This body joins the two ends of a servo motor, holds its stator and sheds about 60 W of copper loss, and the iron's loss at speed, to still air at 40 °C; 3,000 are needed a year. Measured from its front face, the steel stator is 80.1 mm across and lies from 32.5 to 72.5 mm, with end turns 74.3 mm across and a half-round groove for a 4 mm pin at radius 39.7 mm and 310 degrees; it reacts 6 Nm and may pass 130 °C. Spigots of 83.94 mm, 6.5 mm long, enter both ends, which lie 81 mm apart; the front flange brings eight M4 screws on a 104 mm circle, 30 and 60 degrees from each axis, the rear housing four at (±40, ±23), each end has a 3 mm dowel, at (22.5, -40) in front and (26, -45) behind, and M8 mounting bolts pass on a 115 mm circle at 45 degrees, within a 100 mm square.

Heat and a constant section along the length point to an extrusion: 6063-T6, sawn, then bored. Each face has nine lengthwise fins, 2 mm thick at 4.5 mm pitch, between solid bands that take the front screws. The corners are scooped, which leaves 10 mm round each mounting bolt's axis.

The stator's seat is bored to 80 mm, so the stack is 0.1 mm tight and heat crosses metal to metal. The hoop stress is at most 0.1 / 80 × 69 GPa = 86 MPa away from the pin's groove, which 6063-T6 bears. Above about 130 °C the aluminium has outgrown the steel, so a blind groove for the pin keeps the stack from turning. The extruded 78 mm bore stays in front as a shoulder, and clears the end turns by nearly 2 mm.

Both 84 mm registers and the seat are finished in one chucking, so that the two bearings line up with the stator. At least 4.5 mm of wall remains between seat and fin roots.

CAD program (build123d, mm):

```python
"""Stator housing."""

from math import cos, radians, sin, sqrt, tan
from build123d import *

FRAME = 100
ARM_HALF = 30  # the body is a cross, scooped at the corners for the mounting bolts
SCOOP_R = 12
ARM_EDGE_R = 1
LEAD_IN = 0.5
THREADS = {3: (0.5, 2.5, 3.4), 4: (0.7, 3.3, 4.5), 6: (1, 5, 6.6), 16: (1.5, 14.5, 16.5), 20: (1.5, 18.5, 20.5)}
DRILL_POINT = 140
FLANGE_T = 16
FLANGE_SCREW_CIRCLE = 104
FLANGE_SCREW_ANGLES = [quarter + side for quarter in range(0, 360, 90) for side in (30, 60)]
REGISTER_D, REGISTER_DEPTH = 84, 7
DOWEL_D, DOWEL_L, DOWEL_PROUD = 3, 8, 3
DOWEL_DRILL_D = 2.8
DOWEL_DRILL_DEPTH = 6
FRONT_DOWEL, REAR_DOWEL = (22.5, -40), (26, -45)
BODY_L = 81
FINS, FIN_PITCH, FIN_T, FIN_DROP = 9, 4.5, 2, 0.5
FIN_FIELD_HALF = 22
FIN_ROOT_R, GROOVE_DEPTH = 45, 6
EXTRUDED_BORE, STATOR_SEAT_D = 78, 80
BODY_THREAD_DEPTH, BODY_DRILL_DEPTH = 12, 15
REAR_SCREWS = [(x, y) for x in (40, -40) for y in (23, -23)]
STACK_AT, LAMINATIONS, LAMINATION_T = 48.5, 80, 0.5
STACK_L = LAMINATIONS * LAMINATION_T  # built to this height within 0.5, under the welding press
STACK_PIN_D = 4
STACK_PIN_L = 12
STACK_PIN_R, STACK_PIN_ANGLE = 39.7, 310
BOTTOM = (Align.CENTER, Align.CENTER, Align.MIN)
TOP = (Align.CENTER, Align.CENTER, Align.MAX)


def slope(angle):
    return tan(radians(angle))


def polar(radius, angle):
    return radius * cos(radians(angle)), radius * sin(radians(angle))


def turned_by(corners, angle):
    c, s = polar(1, angle)
    return [(x * c - y * s, x * s + y * c, r) for x, y, r in corners]


def four_times(corners):
    return [corner for angle in range(0, 360, 90) for corner in turned_by(corners, angle)]


def outline(corners, plane=Plane.XY):
    """A face through corners (x, y, radius), given counterclockwise."""
    with BuildSketch(plane) as face:
        with BuildLine():
            FilletPolyline(*[c[:2] for c in corners], radius=[c[2] for c in corners], close=True)
        make_face()
    return face.sketch


def section(*points):
    """Half the section of a round piece, through points (radius, z)."""
    with BuildSketch(Plane.XZ) as half:
        Polygon(*points, align=None)
    return half.sketch


def drilled(d, depth, point=DRILL_POINT):
    """What a drill takes out below z = 0."""
    with BuildPart() as hole:
        revolve(section((0, 0), (0, -depth - d / 2 / slope(point / 2)), (d / 2, -depth), (d / 2, 0)), Axis.Z)
    return hole.part


def tapped(d, thread_depth, drill_depth):
    """What tap drill and tap take out below z = 0."""
    with BuildPart() as hole:
        add(drilled(THREADS[d][1], drill_depth))
        Cylinder(d / 2, thread_depth, align=TOP)
    return hole.part


def from_front(points, z):
    return [Location((x, y, z), (180, 0, 0)) for x, y in points]


def from_rear(points, z):
    return [Location((x, y, z)) for x, y in points]


FLANGE_SCREWS = [polar(FLANGE_SCREW_CIRCLE / 2, angle) for angle in FLANGE_SCREW_ANGLES]


def finned_corners():
    """The extruded section: nine fins between two solid bands on each face."""
    top, tip = FRAME / 2, FRAME / 2 - FIN_DROP
    flanks = [(k - (FINS - 1) / 2) * FIN_PITCH + side * FIN_T / 2 for k in range(FINS) for side in (-1, 1)]
    walls = [-FIN_FIELD_HALF, *flanks, FIN_FIELD_HALF]
    corners = [(top, -ARM_HALF, ARM_EDGE_R)]
    for low, high in zip(walls[::2], walls[1::2]):
        root = max(top - GROOVE_DEPTH, sqrt(FIN_ROOT_R**2 - ((low + high) / 2) ** 2))
        mouth = [(top, y, 0.5) if abs(y) == FIN_FIELD_HALF else (tip, y, 0.7) for y in (low, high)]
        corners += [mouth[0], (root, low, 1), (root, high, 1), mouth[1]]
    return four_times(corners + [(top, ARM_HALF, ARM_EDGE_R), (ARM_HALF, ARM_HALF, SCOOP_R)])


STACK_PIN_POINT = polar(STACK_PIN_R, STACK_PIN_ANGLE)

register, seat, shoulder, c = REGISTER_D / 2, STATOR_SEAT_D / 2, STACK_AT - FLANGE_T, LEAD_IN
with BuildPart() as housing:
    extrude(outline(finned_corners()), BODY_L)
    Hole(EXTRUDED_BORE / 2)
    # Registers for both spigots, and the stator's seat with its shoulder
    revolve(section((0, 0), (register + c, 0), (register, 2 * c), (register, REGISTER_DEPTH), (0, REGISTER_DEPTH)), Axis.Z, mode=Mode.SUBTRACT)
    step = BODY_L - REGISTER_DEPTH
    revolve(section((0, shoulder), (seat, shoulder), (seat, step - c), (seat + c, step), (register, step),
                    (register, BODY_L - 2 * c), (register + c, BODY_L), (0, BODY_L)), Axis.Z, mode=Mode.SUBTRACT)
    # Blind groove of the stack's pin
    with Locations((*STACK_PIN_POINT, shoulder + STACK_L - STACK_PIN_L)):
        Cylinder(STACK_PIN_D / 2, BODY_L, align=BOTTOM, mode=Mode.SUBTRACT)
    with Locations(*from_front(FLANGE_SCREWS, 0), *from_rear(REAR_SCREWS, BODY_L)):
        add(tapped(4, BODY_THREAD_DEPTH, BODY_DRILL_DEPTH), mode=Mode.SUBTRACT)
    with Locations(*from_front([FRONT_DOWEL], 0), *from_rear([REAR_DOWEL], BODY_L)):
        Cylinder(DOWEL_D / 2, DOWEL_L - DOWEL_PROUD, align=TOP, mode=Mode.SUBTRACT)
        add(drilled(DOWEL_DRILL_D, DOWEL_DRILL_DEPTH), mode=Mode.SUBTRACT)

result = housing.part
```
